The deck separates a small servo's greased gears from its motor and locates every shaft; 50,000 are needed a year. With z from the servo's underside and x, y from the case's middle, it fills the 40.5×20.2 mm outline from a band (z 21, opening 17.8 wide from x −5 to 19.05, less 2 mm round each screw) to a cover (z 27.3, rebate 38.8×18.5×1.2 with a 1.8 mm key at x 3 on the −y side) and holds a 17.1 mm motor at x −9.5 (face z 24, pilot 6.15, two 1.57 holes at y ±5.1, 3.84 pinion to z 28.4), 2 mm pins at x −1.25 and −10.05 under gears starting at z 27.05 and 32, and at x 10.15 a 10×2.5 bearing (z 24.3) over an 11 mm potentiometer (z 22.8, bush 5, lug at x 2.45 held up against z 18.8 by a 1.7 mm screw). Four M2 screws pass at (±17.85, ±7.7), a 13.9 mm wheel on the centre pin meets the pinion, a hub bored 7.4 mm turns round the second pin's support, and stall loads the centre pin with 150 N.

The awkward spot is the second pin: its axis is 0.55 mm from the motor's, right over the pinion. A bridge 6.8 mm wide at its foot therefore rises to z 31.95. Under it, a 4.5 mm chamber holds the pinion and opens toward the wheel, with 1.1 mm of material left below the pin's hole.

Glass-filled nylon, injection moulded, puts the lower seats of all shafts into one piece, and the yearly number pays for the mould. Both pins push into 1.99 mm holes about 2 mm deep. The bearing's 9.95 mm seat and the potentiometer's 5.02 mm bore are formed by one mould pin, so they share an axis.

Two 1.5 mm pegs enter the motor's holes, clock it and take its torque. The lip for the cover is 1.2 mm high. Its eight crush ribs stand 0.03 mm tight in the rebate, so no dowels are needed. The floors are cored to 1.2 mm.

CAD program (CadQuery, mm):

```python
"""Gear deck."""

import math
import cadquery as cq

CASE_L, CASE_W, CASE_R = 40.5, 20.2, 0.6
WALL = 1.2
DRAFT = 0.6  # degrees, on the deck and on hidden faces
SKIN_DRAFT = 1.5  # degrees, on the bridge and on the chamber under it
PLAY, BAND_PLAY = 0.1, 0.15  # a side, between mouldings and inside the extruded band
LIP_T = 0.8
LEAD_IN, EDGE_BREAK = 0.3, 0.15  # the chamfer that guides a fit together, and the web's margin on each side of a motor peg
ROOM_R = 0.5
ROOT_R = 0.3
DECK_Z = 21.0
COVER_Z = 27.3
SCREW_X, SCREW_Y = 17.85, 7.7
SCREW_HOLE = 2.2
CORNER_R = 2.0  # round each screw in band, deck and bottom cover
OUTPUT_X = 10.15
CENTRE_X = OUTPUT_X - 11.4
SECOND_X = CENTRE_X - 8.8
MOTOR_X = CENTRE_X - 8.25
FIRST_PINION_Z, SECOND_PINION_Z = 27.05, 33.8
PIN_SEAT = 1.99
PIN_TOP = 37.9
CENTRE_PIN_L, SECOND_PIN_L = 13, 8
CENTRE_PIN_Z, SECOND_PIN_Z = PIN_TOP - CENTRE_PIN_L, PIN_TOP - SECOND_PIN_L
FILM = 0.05
SECOND_SPIGOT_L = 1.8
OUTER_RING_BORE = 8.9
LOWER_BEARING_Z = 24.3
BEARING_SEAT_D, BEARING_BOSS_D, BEARING_RELIEF = 9.95, 12.4, 0.25
COVER_BOSS_R = 1.9
PIN_BOSS_D = 4.4
FLOOR_Z, WELL_Z, WELL_X = 26.9, 24.0, 1.8  # the floor steps down into a well under the output gear
REBATE_INSET, UPPER_LIP_H = 0.85, 1.2  # the lip runs round outside the screws, and is the pilot of the top cover
LIP_KEY_X, LIP_KEY_L = 3, 2  # a gap in the lip takes a key in the cover
LIP_PLAY, CRUSH, CRUSH_RIB_D = 0.05, 0.03, 0.8  # eight ribs on the lip take up its play and stand tight in the cover
CRUSH_RIBS_X, CRUSH_RIBS_Y = 13, 4
LOWER_LIP_H = 1.2
DECK_RIB_T = 0.9
BRIDGE_D, CHAMBER_D, CHAMBER_Z, FIRST_WHEEL_ROOM = 6.8, 4.5, 28.8, 14.3
MOTOR_POCKET_D, MOTOR_WEB_W = 17.25, 7.6
PILOT_SEAT_D, PILOT_RING_D, MOTOR_SEAT_D = 6.2, 8.4, 15.4
PEG_D, PEG_L = 1.5, 1.2  # in the cores of the motor's two M2 holes: they clock it within 0.4 degrees and take its torque
SADDLE_X = -5.0
MOTOR_Z = 24.0
MOTOR_HOLES = 10.2
POT_Z, POT_W, POT_H = WELL_Z - WALL, 11, 5  # it seats on its face, and the pocket clocks it
POT_SEAT_D = 5.02  # centres its bush; one core pin forms this bore and the lower bearing's seat
POT_LUG_X, POT_LUG_W, POT_LUG_T = -7.7, 3.8, 1.0
POT_SCREW_PILOT = 1.4
POT_PILOT_DEPTH = 4.5
SCREWS = [(sx * SCREW_X, sy * SCREW_Y) for sx in (-1, 1) for sy in (-1, 1)]


def raise_from(sketch, z0, z1, angle=0, r=0):
    """Extrudes a sketch from z0 to z1; it narrows on the way by its draft angle, and its far edges are rounded by r."""
    feature = cq.Workplane("XY", origin=(0, 0, z0)).placeSketch(sketch).extrude(z1 - z0, taper=angle)
    if r:
        feature = feature.faces(">Z" if z1 > z0 else "<Z").edges().fillet(r)
    return feature


def rounded(sketch, r=ROOM_R):
    """A pocket's outline with its corners rounded."""
    outline = cq.Sketch()
    for face in sketch:
        for core in face.outerWire().offset2D(-r):
            for wire in core.offset2D(r):
                outline.face(wire)
    return outline


def disc(d, *places):
    return cq.Sketch().push(list(places)).circle(d / 2)


def between(sketch, x0, x1):
    """The part of a sketch from x0 to x1."""
    return sketch.copy().push([((x0 + x1) / 2, 0)]).rect(x1 - x0, CASE_W, mode="i").reset()


def case_outline(inset=0):
    return cq.Sketch().rect(CASE_L - 2 * inset, CASE_W - 2 * inset).vertices().fillet(CASE_R).reset()


def lean(height, angle):
    return height * math.tan(math.radians(angle))


def case_room(wall, corner_r):
    """The inside of a case part: it keeps clear of the four corner screws by corner_r."""
    x, y = SCREW_X - corner_r + 0.1, SCREW_Y - corner_r + 0.1
    return (
        cq.Sketch()
        .rect(CASE_L - 2 * wall, CASE_W - 2 * wall)
        .rarray(2 * (SCREW_X + corner_r), 2 * (SCREW_Y + corner_r), 2, 2)
        .rect(4 * corner_r, 4 * corner_r, mode="s")
        .reset()
        .vertices(cq.selectors.BoxSelector((-x, -y, -1), (x, y, 1)))
        .fillet(corner_r)
        .reset()
    )


def turned(*points):
    """A turned shape about the Z axis, from the (diameter, z) points of its half section."""
    return (
        cq.Workplane("XZ")
        .polyline([(d / 2, z) for d, z in points])
        .close()
        .revolve(360, (0, 0, 0), (0, 1, 0))
    )


def bore(d, mouth, end, lead=LEAD_IN):
    """A bore with a lead-in at its mouth."""
    return turned((0, mouth), (d + 2 * lead, mouth), (d, mouth + math.copysign(lead, end - mouth)), (d, end), (0, end))


output, centre, second, motor = (OUTPUT_X, 0), (CENTRE_X, 0), (SECOND_X, 0), (MOTOR_X, 0)
under_floor, lug_z = FLOOR_Z - WALL, POT_Z - POT_H + POT_LUG_T
thrust_z, bridge_z = FIRST_PINION_Z - FILM, SECOND_PINION_Z - SECOND_SPIGOT_L - FILM
lip_z, rib_inset = COVER_Z + UPPER_LIP_H, REBATE_INSET - CRUSH + CRUSH_RIB_D / 2
upper_room = case_room(REBATE_INSET + LIP_PLAY + LIP_T, COVER_BOSS_R)
lower_room = rounded(case_room(WALL + BAND_PLAY + LIP_T, CORNER_R + BAND_PLAY + LIP_T))
in_band = rounded(case_room(WALL + BAND_PLAY, CORNER_R + BAND_PLAY))
pegs = [(MOTOR_X, k * MOTOR_HOLES / 2) for k in (1, -1)]

# Rim, with a keyed and ribbed lip for the top cover and a lip for the band
deck = raise_from(case_outline(), COVER_Z, DECK_Z, DRAFT)
deck = deck.union(raise_from(case_outline(REBATE_INSET + LIP_PLAY), COVER_Z, lip_z, r=ROOT_R))
crush_ribs = (
    cq.Sketch()
    .rarray(2 * CRUSH_RIBS_X, CASE_W - 2 * rib_inset, 2, 2)
    .circle(CRUSH_RIB_D / 2)
    .reset()
    .rarray(CASE_L - 2 * rib_inset, 2 * CRUSH_RIBS_Y, 2, 2)
    .circle(CRUSH_RIB_D / 2)
)
deck = deck.union(raise_from(crush_ribs, COVER_Z, lip_z - PLAY, r=ROOT_R))
lip_key = (
    cq.Workplane("XY", origin=(LIP_KEY_X, -CASE_W / 2, COVER_Z))
    .rect(LIP_KEY_L, 2 * (REBATE_INSET + LIP_PLAY + LIP_T))
    .extrude(UPPER_LIP_H)
)
deck = deck.cut(lip_key)
deck = deck.union(raise_from(between(in_band, SADDLE_X + BAND_PLAY, CASE_L), DECK_Z, DECK_Z - LOWER_LIP_H, r=ROOT_R))

# Floor and well
deck = deck.cut(raise_from(rounded(upper_room), lip_z, FLOOR_Z))
well = (
    between(upper_room, WELL_X, CASE_L)
    .push([output])
    .circle(BEARING_BOSS_D / 2, mode="s")
    .rect(DECK_RIB_T, CASE_W, mode="s")
    .reset()
    .clean()
)
deck = deck.cut(raise_from(rounded(well), FLOOR_Z, WELL_Z, r=ROOT_R))

# Cored out from below, round the motor's pocket and the potentiometer's
underside = between(lower_room, MOTOR_X, CASE_L)
deck = deck.cut(raise_from(underside, DECK_Z - LOWER_LIP_H, DECK_Z))
side_pockets = (
    between(underside, MOTOR_X, WELL_X - WALL)
    .push([motor])
    .circle(MOTOR_POCKET_D / 2 + WALL, mode="s")
    .reset()
    .rect(CASE_L, MOTOR_WEB_W, mode="s")
)
deck = deck.cut(raise_from(rounded(side_pockets), DECK_Z, under_floor, DRAFT, ROOT_R))
pot_pocket = (
    between(underside, WELL_X, CASE_L)
    .push([output])
    .rect(POT_W + 2 * WALL, POT_W + 2 * WALL, mode="s")
    .rect(CASE_L, POT_LUG_W, mode="s")
    .rect(POT_W + 2 * PLAY, POT_W + 2 * PLAY)
)
deck = deck.cut(raise_from(pot_pocket, DECK_Z, POT_Z))
mouth = POT_W / 2 + PLAY + LEAD_IN
deck = deck.cut(raise_from(cq.Sketch().push([output]).rect(2 * mouth, 2 * mouth), DECK_Z, DECK_Z + LEAD_IN, 45))
deck = deck.union(raise_from(disc(POT_LUG_W, (OUTPUT_X + POT_LUG_X, 0)), DECK_Z, lug_z))
deck = deck.cut(bore(POT_SCREW_PILOT, lug_z, lug_z + POT_PILOT_DEPTH).translate((OUTPUT_X + POT_LUG_X, 0, 0)))

# Motor pocket, seat and pegs
mouth_d = MOTOR_POCKET_D + 2 * lean(MOTOR_Z - DECK_Z, DRAFT)
motor_pocket = turned((0, DECK_Z), (mouth_d + 2 * LEAD_IN, DECK_Z), (mouth_d, DECK_Z + LEAD_IN),
                      (MOTOR_POCKET_D, MOTOR_Z), (0, MOTOR_Z))
deck = deck.cut(motor_pocket.translate((MOTOR_X, 0, 0)))
over_motor = (
    cq.Sketch()
    .push([motor])
    .circle(MOTOR_SEAT_D / 2)
    .circle(PILOT_RING_D / 2, mode="s")
    .rect(PEG_D + 2 * EDGE_BREAK, MOTOR_POCKET_D, mode="s")
    .push([((MOTOR_X + CENTRE_X) / 2, 0)])
    .rect(CENTRE_X - MOTOR_X, PIN_BOSS_D, mode="s")
    .reset()
)
over_motor = rounded(over_motor).push([motor]).circle(PILOT_SEAT_D / 2)
deck = deck.cut(raise_from(over_motor, MOTOR_Z, under_floor, r=ROOT_R))
deck = deck.cut(bore(PILOT_SEAT_D, MOTOR_Z, MOTOR_Z + 2 * LEAD_IN).translate((MOTOR_X, 0, 0)))
deck = deck.union(raise_from(disc(PEG_D, *pegs), MOTOR_Z, MOTOR_Z - PEG_L, r=ROOT_R))

# Bridge over the motor pinion, open toward the first wheel; thrust boss round the centre pin
bridge = raise_from(disc(BRIDGE_D, second), FLOOR_Z, bridge_z, SKIN_DRAFT)
bridge = bridge.cut(raise_from(disc(FIRST_WHEEL_ROOM, centre), bridge_z, FLOOR_Z, DRAFT))
deck = deck.union(bridge)
deck = deck.cut(raise_from(disc(CHAMBER_D, motor), under_floor, CHAMBER_Z, SKIN_DRAFT))
deck = deck.union(raise_from(disc(PIN_BOSS_D, centre), FLOOR_Z, thrust_z))
deck = deck.cut(bore(PIN_SEAT, thrust_z, CENTRE_PIN_Z).translate((CENTRE_X, 0, 0)))
deck = deck.cut(bore(PIN_SEAT, bridge_z, SECOND_PIN_Z).translate((SECOND_X, 0, 0)))

# Lower bearing seat, open below for the potentiometer's bush; screw holes
relief_z = LOWER_BEARING_Z - BEARING_RELIEF
seat = turned((0, POT_Z), (POT_SEAT_D + 2 * LEAD_IN, POT_Z), (POT_SEAT_D, POT_Z + LEAD_IN), (POT_SEAT_D, relief_z),
              (OUTER_RING_BORE, relief_z), (OUTER_RING_BORE, LOWER_BEARING_Z), (BEARING_SEAT_D, LOWER_BEARING_Z),
              (BEARING_SEAT_D, FLOOR_Z - LEAD_IN), (BEARING_SEAT_D + 2 * LEAD_IN, FLOOR_Z), (0, FLOOR_Z))
deck = deck.cut(seat.translate((OUTPUT_X, 0, 0)))
deck = deck.cut(raise_from(disc(SCREW_HOLE, *SCREWS), DECK_Z, lip_z))

result = deck
```
